- Pivot barrel at each end of a lifting link on a robot's front tool carrier.
- Pin: 20 mm, held in two cheeks whose inner faces are 100 apart.
- Two link plates, 8 thick and 54 wide, are welded round the barrel with 46 between them.
- Bought liners: two wrapped bushes 20 × 23 × 20 long, and two wipers 26 outside × 4.
- Motion: slow swings through 44°, many times a day.
- Load: taken as the lift cylinder's full 6 kN on one barrel. The tool also hangs to one side, which tilts the barrel on its pin with up to 219 N m.
- Grease must reach both bushes from one point, between the plates.
- Mud, dust and washing down.
- 320 a year.

Welding pulls a bore out of round, so the barrel is turned from thick-walled S355 tube and its seats are finished only after the link is welded.

It is 99 mm long, which leaves 1 mm between the cheeks. Each end has a 26 mm seat, 4 deep, for the wiper, and behind it a 23 mm seat, 20 deep, for the bush. With the bushes far apart, the link resists tilting. Their middles are 71 mm apart, so one bush takes at most 3 + 0.219 / 0.071 = 6.1 kN, or 6,100 / (20 × 20) = 15 MPa.

An outside diameter of 36 leaves 5 mm of wall at the wipers, and almost 9 mm of link plate on each side.

Between the bushes the bore is 21 mm, so a ring of grease surrounds the pin. An M6 hole at mid-length takes the nipple. Fresh grease passes through both bushes and pushes dirt out under the wipers.

The model, in FreeCAD:

```python
"""Link hub."""

import FreeCAD as App
import Part
from FreeCAD import Vector

BUSH_L, WIPER_W, NIPPLE_M = 20, 4, 6
PIVOTS = {20: (23, 26), 25: (28, 32)}  # for a pin of that size, the seats of its bush and its wiper
INNER_Y = 315
INNER_T = 6
HULL_IN = INNER_Y + INNER_T
NOSE_Y = 421
PIN_D = 20
LINK_HUB_D = 36


def turned(profile):
    """Revolves the (radius, z) profile about Z."""
    points = [Vector(r, 0, z) for r, z in profile]
    face = Part.Face(Part.makePolygon(points + points[:1]))
    return face.revolve(Vector(0, 0, 0), Vector(0, 0, 1), 360)


def bushed_tube(d, length, bore, *seats):
    """A tube, drawn from its middle, with the same seats at each end: diameter and depth of each, from the mouth inward."""
    z = length / 2
    half = [(d / 2, z - 1), (d / 2 - 1, z)]
    for seat, depth in seats:
        half += [(seat / 2 + 0.5, z), (seat / 2, z - 0.5), (seat / 2, z - depth)]
        z -= depth
    half.append((bore / 2, z))
    return turned(half + [(r, -z) for r, z in half[::-1]])


def pivot_hub(d, length, pin, nipple=None):
    """The hub for a pin of that size; its grease nipple points along x, so far from its middle."""
    bush, wiper = PIVOTS[pin]
    tube = bushed_tube(d, length, pin + 1, (wiper, WIPER_W), (bush, BUSH_L))
    if nipple is not None:
        tube = tube.cut(Part.makeCylinder(NIPPLE_M / 2, d / 2 + 1, Vector(0, 0, nipple), Vector(1, 0, 0)))
    return tube


LINK_HUB_L = NOSE_Y - HULL_IN - 1

result = pivot_hub(LINK_HUB_D, LINK_HUB_L, PIN_D, nipple=0)
Part.show(result)
```
